A wheel turns on the front end of its own motor, and that fixed front end is your part. Zero is the carrier's face, plus toward the motor; angles run clockwise from the top, seen from the motor.

It centres there in a Ø52 hole, 8 deep, with M8 screws on Ø96 at 64/120/180/240/296° and a 6 mm dowel 32 up, 28 left. Two wheel bearings of 120 bore fill 28 to 64.5; a Ø130 seal lip runs at 70.5. The motor's tube, 130 × 118, starts at 73, with M5 tie bolts on Ø108 at 36/216° and a 2.5 mm pin 62 below centre.

The motor shaft needs bearing 40 × 12 from 1 to 13, seal 35 × 7 from −1 to −8. The winding, Ø89, reaches 64. A Ø29.2 pinion, 60 up, reaches in to 23 and drives teeth outside.

Wheel load: 6,250 N at 51. Yearly need: 40,000.

Most of the fits share one axis, and the load is real: 6,250 N × 51 mm = 319 N m at the carrier's face. Taken by the lowest M8 alone, about 100 mm from the far edge, that is 3.2 kN, well within its clamping force. I sand cast the part in ductile iron, hollow for the winding, and turn the fits.

The bearing seat is 119.97 mm, a sliding fit, as the inner rings stand still. A shoulder stops the bearings on one side and a ring in a Ø117 groove on the other. Beyond the shoulder the surface rises at 30° to the Ø130 land, so the seal's lip isn't cut when the wheel slides on.

The pinion gets a 36 mm pocket, 24 deep. It breaks out through the side, where the teeth mesh, and leaves 3.4 mm round the pinion. A 7 mm wall is left between its floor and the winding's hollow.

The part in build123d (millimetres):

```python
"""Motor nose. Z runs along the axle toward the carrier, whose face is at z = 51: a place in the brief is 51 - z. X is up."""

import math
from build123d import *

WHEEL_BEARING, WHEEL_BEARING_Z = (120, 150, 16), (-13.5, 7)  # 61824
RING_TEETH_Z = WHEEL_BEARING_Z[1] + WHEEL_BEARING[2]
SNAP_T = 2.5
CENTRES = 60
LEG_Z = (51, 61)
NOSE_PCD = 96
NOSE_ANGLES = (64, 120, 180, 240, 296)
NOSE_DOWEL, NOSE_DOWEL_FIT = (32, -28), 0.02  # so much tight in the solid part of the nose, and free in the carrier
DOWEL_D = 6
DOWEL_SEAT = 8
MOTOR_D, SHELL_BORE, SHELL_Z = 130, 118, (-96, -22)
REGISTER_D, REGISTER_L = SHELL_BORE - 0.05, 3
NOSE_D, PILOT_D, PILOT_Z = WHEEL_BEARING[0] - 0.03, 52, 59  # g6, as the inner rings stand still
NOSE_ROOM_D, NOSE_ROOM_Z, NOSE_HUB_D = 109, (20, 28, 43), 52
NOSE_GROOVE_D = 117
SEAL_LEAD = (124.5, 4.8)  # 30 degrees up to the wheel seal's land, DIN 3760
POCKET_D, POCKET_Z = 36, 27
FRONT_BEARING, FRONT_BEARING_Z = (17, 40, 12), 38  # 6203
NOSE_SEAL, NOSE_SEAL_Z, NOSE_EYE = (17, 35, 7), 52, 31
TIE_PCD, TIE_ANGLE = 108, 36
CLOCK_PIN = (2.5, 8)
CLOCK_AT = (-62, 0)
CLOCK_SEAT = 3.5
THREADS = {3: (0.5, 3.4), 4: (0.7, 4.5), 5: (0.8, 5.5), 6: (1, 6.6), 8: (1.25, 9)}
NOSE_TAP = (8, 15.5, 18.5)
TIE_TAP = (5, 14.5, 17)
UP = (Align.CENTER, Align.CENTER, Align.MIN)
DOWN = (Align.CENTER, Align.CENTER, Align.MAX)


def polar(radius, angle, x=0):
    return (x + radius * math.cos(math.radians(angle)), radius * math.sin(math.radians(angle)))


def lean(height, angle):
    return height * math.tan(math.radians(angle))


def tap_drill(size):
    return round(size - THREADS[size][0] + 1e-6, 1)


NOSE_SCREWS = [polar(NOSE_PCD / 2, a) for a in NOSE_ANGLES]
TIE_BOLTS = [polar(TIE_PCD / 2, TIE_ANGLE + a) for a in (0, 180)]


def at(z, points=((0, 0),)):
    return Locations(*[(x, y, z) for x, y in points])


def sink(d, depth):
    """A round hole downward from each current place."""
    Cylinder(d / 2, depth, align=DOWN, mode=Mode.SUBTRACT)


def lead_in(d, size):
    """A 45 degree chamfer at the mouth of a hole."""
    Cone(d / 2 - 0.2, d / 2 + size, size + 0.2, align=DOWN, mode=Mode.SUBTRACT)


def tapped(size, thread, drilled):
    sink(size, thread)
    sink(tap_drill(size), drilled)
    lead_in(size, 0.3)


def turned(points, mode=Mode.ADD):
    """Revolves an outline of (diameter, z) about Z."""
    with BuildSketch(Plane.XZ) as section:
        Polygon(*[(d / 2, z) for d, z in points], align=None)
    revolve(section.sketch, Axis.Z, mode=mode)


def nose_room():
    """The cast hollow of the nose: it leaves bosses for the bolts, a wall behind the pinion's pocket, and the bearing's hub."""
    mouth = SHELL_Z[1] - REGISTER_L - 5
    with BuildPart() as room:
        with at(mouth):
            Cone(NOSE_ROOM_D / 2, NOSE_ROOM_D / 2 - lean(NOSE_ROOM_Z[2] - mouth, 1.5), NOSE_ROOM_Z[2] - mouth, align=UP)
        fillet(room.edges().group_by(Axis.Z)[-1], 3)
        with at(mouth, TIE_BOLTS):
            Cone(6.5, 8.5, NOSE_ROOM_Z[2] - mouth, align=UP, mode=Mode.SUBTRACT)
        with BuildSketch(Plane.XZ):
            Polygon((37, NOSE_ROOM_Z[0]), (60, NOSE_ROOM_Z[0]), (60, 50), (11, 50), (13, NOSE_ROOM_Z[1]), (36, NOSE_ROOM_Z[1]), align=None)
        extrude(amount=NOSE_D, both=True, mode=Mode.SUBTRACT)
        with at(NOSE_ROOM_Z[1]):
            Cone(NOSE_HUB_D / 2, NOSE_HUB_D / 2 + 1, 20, align=UP, mode=Mode.SUBTRACT)
        with at(NOSE_ROOM_Z[1], NOSE_SCREWS[1:-1]):
            Cone(8, 9, 20, align=UP, mode=Mode.SUBTRACT)
    return room.part


def nose_outside():
    """(diameter, z) from the shell's register to the pilot."""
    end, shoulder, face = SHELL_Z[1] - REGISTER_L, WHEEL_BEARING_Z[0], LEG_Z[0]
    return [(REGISTER_D - 1, end), (REGISTER_D, end + 0.5), (REGISTER_D, SHELL_Z[1]), (MOTOR_D, SHELL_Z[1]), (MOTOR_D, shoulder - SEAL_LEAD[1]),
            (SEAL_LEAD[0], shoulder), (NOSE_D, shoulder), (NOSE_D, face - 1), (NOSE_D - 2, face), (PILOT_D - 0.03, face),
            (PILOT_D - 0.03, PILOT_Z - 1), (PILOT_D - 2, PILOT_Z)]


end, room = SHELL_Z[1] - REGISTER_L, nose_room()
with BuildPart() as nose:
    turned([(0, end), *nose_outside(), (0, PILOT_Z)])
    add(room, mode=Mode.SUBTRACT)
    groove = RING_TEETH_Z, RING_TEETH_Z + SNAP_T + 0.1
    turned([(NOSE_GROOVE_D, groove[0]), (MOTOR_D, groove[0]), (MOTOR_D, groove[1]), (NOSE_GROOVE_D, groove[1])], Mode.SUBTRACT)
    with Locations(Pos(0, 0, NOSE_ROOM_Z[1]) * Rot(X=180)):
        sink(FRONT_BEARING[1], FRONT_BEARING_Z + FRONT_BEARING[2] - NOSE_ROOM_Z[1])
        lead_in(FRONT_BEARING[1], 1)
    with at(PILOT_Z):
        sink(NOSE_EYE, PILOT_Z - FRONT_BEARING_Z)
        sink(NOSE_SEAL[1], PILOT_Z - NOSE_SEAL_Z)
        lead_in(NOSE_SEAL[1], 0.7)
    with at(LEG_Z[0], [(CENTRES, 0)]):
        sink(POCKET_D, LEG_Z[0] - POCKET_Z)
    with at(LEG_Z[0], NOSE_SCREWS):
        tapped(*NOSE_TAP)
    with at(LEG_Z[0], [NOSE_DOWEL]):
        sink(DOWEL_D - NOSE_DOWEL_FIT, DOWEL_SEAT)
        lead_in(DOWEL_D, 0.3)
    with Locations(*[Pos(x, y, end) * Rot(X=180) for x, y in TIE_BOLTS]):
        tapped(*TIE_TAP)
    with Locations(Pos(*CLOCK_AT, SHELL_Z[1]) * Rot(X=180)):
        sink(CLOCK_PIN[0], CLOCK_SEAT)

result = nose.part
```
